- Holds a clamp lever on its stud, and lets the user pull the lever off the stud's hexagon, turn it and let it snap back.
- Datum: the stud's end face, z = 0, with an M3 thread 5.3 mm deep.
- The lever's web, 1.5 mm thick with a 4.5 mm hole, rests on that face.
- A return spring stands on the web: 5.6 mm outside, 4.6 mm inside, 9.5 mm long as fitted.
- The lever's hub has a 7.2 mm bore from z = 6 to 13, which widens to 8.6 mm up to its outer face at z = 14. The step at z = 6 is the lever's stop.
- The hexagons overlap by 4.5 mm and must come fully apart. The lever must not tip while it is out.
- A user may pull with 50 N.
- It must not loosen as the lever is worked. 4,000 a year.

One piece must be spindle, guide and stop, so it is a shoulder screw, turned from free-cutting steel and blackened.

The shoulder is 4 mm across and passes through both spring and web. It is 11 mm long. The lever's step at 6 mm can therefore travel 5 mm before it meets the head, 0.5 mm more than the hexagons need. The shoulder also seats hard on the stud's face, so the screw is tightened against metal and the spring's length is fixed. Thread lock secures it.

The head is 7 mm across and 3 mm high. It runs in the 7.2 mm bore and guides the lever while it is off the hexagon. Its top ends level with the hub's face.

A 2.3 mm neck gives the M3 thread a run-out. It is the thinnest section: 50 N over 4.2 mm² is 12 MPa. The socket takes a 3 mm hexagon key, with a drilled pilot below it for the broach's chips.

CAD program (CadQuery, mm):

```python
"""Lever screw. Here z = 0 is the underside of the head; the stud's end face, the brief's datum, is at z = -11."""

from math import cos, radians, tan
import cadquery as cq

FIT = 0.1
EDGE = 0.3
SCREW_HEAD_D = 7
SCREW_KEY = 3
SHOULDER_D = 4
SHOULDER_L = 11
SCREW_HEAD_H, SCREW_TIP_L, SCREW_NECK_D, SCREW_NECK_W, SCREW_KEY_DEPTH, PILOT_DEPTH = 3, 4.5, 2.3, 1.3, 1.8, 2.2

screw = (
    cq.Workplane("XY")
    .circle(SCREW_HEAD_D / 2)
    .extrude(SCREW_HEAD_H)
    .faces(">Z")
    .edges()
    .fillet(2 * EDGE)
    .faces("<Z")
    .workplane()
    .circle(SHOULDER_D / 2)
    .extrude(SHOULDER_L)
    .faces("<Z")
    .workplane()
    .circle(SCREW_NECK_D / 2)
    .extrude(SCREW_NECK_W)
    .faces("<Z")
    .workplane()
    .circle(3 / 2)  # M3
    .extrude(SCREW_TIP_L - SCREW_NECK_W)
    .faces("<Z")
    .edges()
    .chamfer(EDGE)
)

# for a hexagon key, ISO 2936
key = (
    cq.Workplane("XY", origin=(0, 0, SCREW_HEAD_H))
    .polygon(6, (SCREW_KEY + FIT / 2) / cos(radians(30)))
    .extrude(-SCREW_KEY_DEPTH)
)

pilot_r = (SCREW_KEY + FIT) / 2
pilot_z = SCREW_HEAD_H - PILOT_DEPTH
pilot = (
    cq.Workplane("XZ")
    .polyline(
        [
            (0, SCREW_HEAD_H),
            (pilot_r, SCREW_HEAD_H),
            (pilot_r, pilot_z),
            (pilot_r - 0.9 * tan(radians(59)), pilot_z - 0.9),
            (0, pilot_z - 0.9),
        ]
    )
    .close()
    .revolve(360, (0, 0), (0, 1))
)

result = screw.cut(key).cut(pilot)
```
